- Body of a small pointing figure on a robot. It pans ±90 degrees and carries a head and two arms.
- Datum: the pan axis, at the end face of the hub below.
- Hub: 20 mm end, with a bearing's inner ring flush round it to 23.8 mm; four M2 screws on a 16 mm circle, put in from above with a common washer of 21.6 mm.
- Arm servos: axes across the body, 83 mm up and 6 mm behind the pan axis; their ears lie on faces 56 mm apart. Each case is 23 by 12.2 mm and 17 mm deep, with 2.2 mm tapping screws through its ears 19.2 mm below and 8.6 mm above the axis.
- Neck: its foot sits 96 mm up, with two 2.9 x 9.5 mm tapping screws through its 3 mm sheet, 17 mm to the right, 4 mm ahead of and 9 mm behind the axis.
- Head: about 0.3 kg.
- Two 3 mm leads enter from behind, one going on up to the head.
- One a year.

Two servos, a neck, a hub and two leads meet in a space the size of a mug, so I want one hollow piece with every seat in it. PA12 powder printing gives that without tooling, and the paint hides the grain.

The body is 56 by 58 mm, with side walls of 3 mm and front and rear walls of 2 mm. The floor is 4.5 mm, with a 1 mm pad on the hub so that the rest stays clear of the fixed parts. The roof is 8 mm thick, because the neck's tapping screws need depth to hold the head. Over the servos' pockets 6.6 mm of it is left: the neck's rear screw goes 6.5 mm deep there and ends 0.4 mm above the right servo, so a longer one must not be used. A tapping screw sold as 9.5 mm may be 0.8 mm longer, which would reach 0.4 mm into the servo: measure this one first, and file its tip back if it is over 9.5 mm.

A 22.6 mm hole in the roof lets the washer and a long key down to the hub's screws, and later passes the head's lead. Each servo drops into a pocket of 23.4 by 12.8 mm from its own side. A 12 mm hole in the back lets the leads in with their plugs.

The part in OpenSCAD (millimetres):

```openscad
/*
Torso.

Drawn from the robot's datum, the floor under the middle of its drive axle, with the front to -y, left to +x and z up.
The brief's datum, on the pan axis at the hub's end face, lies at (0, -299, 1138).
*/

$fn = 96;
eps = 0.01;

SIDES = [-1, 1];

SHEET = 2;
PLATE = 3;
CLEAR_M2 = 2.2;
PILOT = 2.3;
SMALL_PCD = 16;
RING_H = 11;
HUB_COLLAR = 23;
HUB_WALL = 5.5;
HUB_WASHER_D = 21.6;
MICRO_EARS = [-19.2, 8.6];
STAGE_Z = 1127;
PAN_Y = -299;
TORSO_W = 56;
TORSO_TOP = 1234;
AVATAR_SHOULDER_Z = 1221;
TORSO_VIA_Z = 1165;

half = TORSO_W / 2;
foot = STAGE_Z + RING_H;
wall = 3;

// A block centred on the z axis, with upright edges of radius r
module rounded_block(x, y, h, r) {
    linear_extrude(h)
        offset(r) square([x - 2 * r, y - 2 * r], center = true);
}

// The same block with its top edge rounded by the radius top
module domed_block(x, y, h, r, top) {
    steps = 24;
    hull()
        for (i = SIDES, j = SIDES)
            translate([i * (x / 2 - r), j * (y / 2 - r), 0])
                rotate_extrude()
                    polygon(concat(
                        [[0, 0], [r, 0]],
                        [for (k = [0 : steps])
                            let (a = 90 * k / steps)
                            [r - top + top * cos(a), h - top + top * sin(a)]],
                        [[0, h]]
                    ));
}

// Pocket and screw holes of a shoulder servo, from the torso's side at x = 0 inwards to -x
module servo_cut() {
    translate([-18, -12.8 / 2, -5.3 - 23.4 / 2])
        cube([18 + eps, 12.8, 23.4]);
    for (u = MICRO_EARS)
        translate([SHEET - 7, 0, u])
            rotate([0, 90, 0])
                cylinder(d = 1.7, h = 7);
}

module torso() {
    difference() {
        union() {
            translate([0, PAN_Y, foot + 1])
                domed_block(TORSO_W, TORSO_W + 2, TORSO_TOP - foot - 1, 6, 2);
            translate([0, PAN_Y, foot])
                cylinder(d = HUB_COLLAR, h = 1 + eps);
        }

        translate([0, PAN_Y, foot + HUB_WALL])
            rounded_block(TORSO_W - 2 * wall, TORSO_W - 2, TORSO_TOP - 8 - foot - HUB_WALL, 4);

        translate([0, PAN_Y, TORSO_TOP - 8 - eps])
            cylinder(d = HUB_WASHER_D + 1, h = 8 + 2 * eps);

        // hub screws
        for (a = [45 : 90 : 315])
            translate([0, PAN_Y, foot - eps])
                rotate(a)
                    translate([SMALL_PCD / 2, 0, 0])
                        cylinder(d = CLEAR_M2 + 0.2, h = HUB_WALL + 2 * eps);

        // neck screws
        for (v = [-4, 9])
            translate([-17, PAN_Y + v, TORSO_TOP + PLATE - 11 - eps])
                cylinder(d = PILOT, h = 11 + eps);

        // cable way
        translate([0, PAN_Y + half + 1 + eps, TORSO_VIA_Z])
            rotate([90, 0, 0])
                cylinder(d = 12, h = wall + eps);

        // shoulder servos
        for (s = SIDES)
            translate([s * half, PAN_Y + 6, AVATAR_SHOULDER_Z])
                rotate(s < 0 ? 180 : 0)
                    servo_cut();
    }
}

torso();
```
